Seal the foot of a small connector housing against the flat top of a motor cover. Six thin signal leads pass through the middle.

- The foot has a recess 0.8 mm deep, with metal contact outside it. From the foot's centre, its corners are at (16.3, ±7.7), (11.7, ±17.8), (−8.4, ±17.8) and (−16.3, ±7.6) mm, rounded by 4.2 mm.
- Two M3 screws pass through at (−1.2, ±14.2) mm and supply all the clamping force.
- Leave the way for the leads as open as the seal allows.
- Oil and coolant outside, IP65, about 100 °C.
- 3,000 a year.

Oil at 100 °C calls for fluororubber. The part is flat, so it is die cut from 1 mm sheet. In the 0.8 mm recess it is squeezed by 20 %. A soft grade, about 50 Shore A, lets two M3 screws close the joint down to metal.

The outline follows the recess 0.2 mm inside its edge, at 32.2 × 35.2 mm. The rubber drops in easily and has somewhere to go when squeezed.

The opening for the leads is about 27 mm long and 20 mm wide. It leaves a band 2.4 mm wide at both ends, and the same between the opening and each 3.4 mm screw hole. The screws thus pass through the rubber and not through the lead way. The narrowest place is the 1.7 mm outside each screw hole, right where the clamping is strongest.

CAD program (CadQuery, mm):

```python
"""Feedback gasket."""

import math
import cadquery as cq

M3_CLEAR = 3.4
ELBOW_LENGTH = 35
ELBOW_REAR_CUT = 8.5
ELBOW_FRONT_CUT = 5
ELBOW_W = 38
ELBOW_NOSE_W = 16  # width of the base's short ends
ELBOW_SCREW_AT = (-1.2, 14.2)
GASKET_T = 1
ELBOW_RIM = 1.2  # it stands metal on metal, round a recess that holds the gasket
RECESS_R = 4.2
OPENING_R = 1.5
GASKET_INSET = ELBOW_RIM + 0.2
GASKET_WEB = 2.4


def tan(degrees):
    return math.tan(math.radians(degrees))


def both_sides(points):
    """A closed outline from its half at +Y."""
    return [*points, *[(x, -y) for x, y in reversed(points)]]


ELBOW_HOLES = both_sides([ELBOW_SCREW_AT])


def elbow_plan(inset):
    """The eight-sided base, or a line that far inside it."""
    x, y, nose = ELBOW_LENGTH / 2, ELBOW_W / 2, ELBOW_NOSE_W / 2
    slant = lambda cut: math.degrees(math.atan2(y - nose, cut))
    along = lambda cut: cut + inset * tan(slant(cut) / 2)
    across = lambda cut: nose - inset * tan(45 - slant(cut) / 2)
    return both_sides([
        (x - inset, across(ELBOW_FRONT_CUT)),
        (x - along(ELBOW_FRONT_CUT), y - inset),
        (along(ELBOW_REAR_CUT) - x, y - inset),
        (inset - x, across(ELBOW_REAR_CUT)),
    ])


def gasket_opening():
    """The cable way through an elbow's gasket, with a web round each screw."""
    front, _, _, rear = elbow_plan(GASKET_INSET + GASKET_WEB)[:4]
    waist = ELBOW_SCREW_AT[1] - M3_CLEAR / 2 - GASKET_WEB
    return both_sides([front, (front[0] - 3, waist), (rear[0] + 4, waist), rear])


opening = (
    cq.Workplane("XY")
    .polyline(gasket_opening()).close()
    .extrude(GASKET_T)
    .edges("|Z").fillet(OPENING_R)
)

gasket = (
    cq.Workplane("XY")
    .polyline(elbow_plan(GASKET_INSET)).close()
    .extrude(GASKET_T)
    .edges("|Z").fillet(RECESS_R)
    .cut(opening)
    .faces(">Z").workplane(origin=(0, 0, GASKET_T))
    .pushPoints(ELBOW_HOLES)
    .hole(M3_CLEAR)
)

result = gasket
```
